The removable cover of a 45 kg robot stands on its floor by six feet, three along each side. Design the foot.

Datum: the corner where the floor's top face meets the plane of the cover side's inner face.

- The cover's side is 4 mm aluminium. Its lower rim is 72 mm above the floor, and the foot may use its inner face up to 120 mm above the floor.
- An M5 screw comes up through the floor 20 mm inboard of the side's inner face. It is driven from below, where nobody can hold a nut.
- At the tightest place there are 18 mm free on each side of the screw, along the robot.
- People will lift the robot by its cover. At worst two feet carry it all, 221 N each.
- The inside is dry. The cover comes off for every repair.
- Quantity: 1,200 a year.

The foot must bridge 72 mm of free height and end in a thread that stays put. A strip of 3 mm 5052-H32, cut by laser and folded once to an L, does both and welds to the aluminium side.

The upright is 110 mm high, so 38 mm of it overlap the side for the weld. The lip is 30 mm long with a 6.4 mm hole at 20 mm for a pressed-in M5 nut, so the screw can be driven blind from below.

Lifting bends the lip at the fold. With 221 N on a lever of 18.5 mm and a section 30 mm wide and 3 mm thick (45 mm³), the stress is 221 × 18.5 / 45 = 91 MPa, against a yield of about 190. The weld begins 72 mm up, so its heat leaves the fold at full strength. How much of the bending reaches the softened metal at the weld is to be tested. The width of 30 mm stays inside the 36 mm free. The fold's inside radius is 4 mm.

CAD program (FreeCAD, mm):

```python
"""Cover foot."""

import math

import FreeCAD as App
import Part
from FreeCAD import Vector

THICK_SHEET = 3
PLATE = 4
FOOT_W = 30
FOOT_H = 110
FOOT_L = 30
FOOT_HOLE = 20
CLINCH_HOLE = 6.4

# The section of the sheet, bent with an inside radius PLATE
t = THICK_SHEET
c = t + PLATE  # centre of the bend, in y and z
x = -FOOT_W / 2
outer = c - c * math.sqrt(0.5)
inner = c - PLATE * math.sqrt(0.5)

section = Part.Wire([
    Part.makeLine(Vector(x, 0, FOOT_H), Vector(x, 0, c)),
    Part.Arc(Vector(x, 0, c), Vector(x, outer, outer), Vector(x, c, 0)).toShape(),
    Part.makeLine(Vector(x, c, 0), Vector(x, FOOT_L, 0)),
    Part.makeLine(Vector(x, FOOT_L, 0), Vector(x, FOOT_L, t)),
    Part.makeLine(Vector(x, FOOT_L, t), Vector(x, c, t)),
    Part.Arc(Vector(x, c, t), Vector(x, inner, inner), Vector(x, t, c)).toShape(),
    Part.makeLine(Vector(x, t, c), Vector(x, t, FOOT_H)),
    Part.makeLine(Vector(x, t, FOOT_H), Vector(x, 0, FOOT_H)),
])
foot = Part.Face(section).extrude(Vector(FOOT_W, 0, 0))

hole = Part.makeCylinder(CLINCH_HOLE / 2, THICK_SHEET, Vector(0, FOOT_HOLE, 0))
foot = foot.cut(hole)

result = foot
Part.show(result)
```
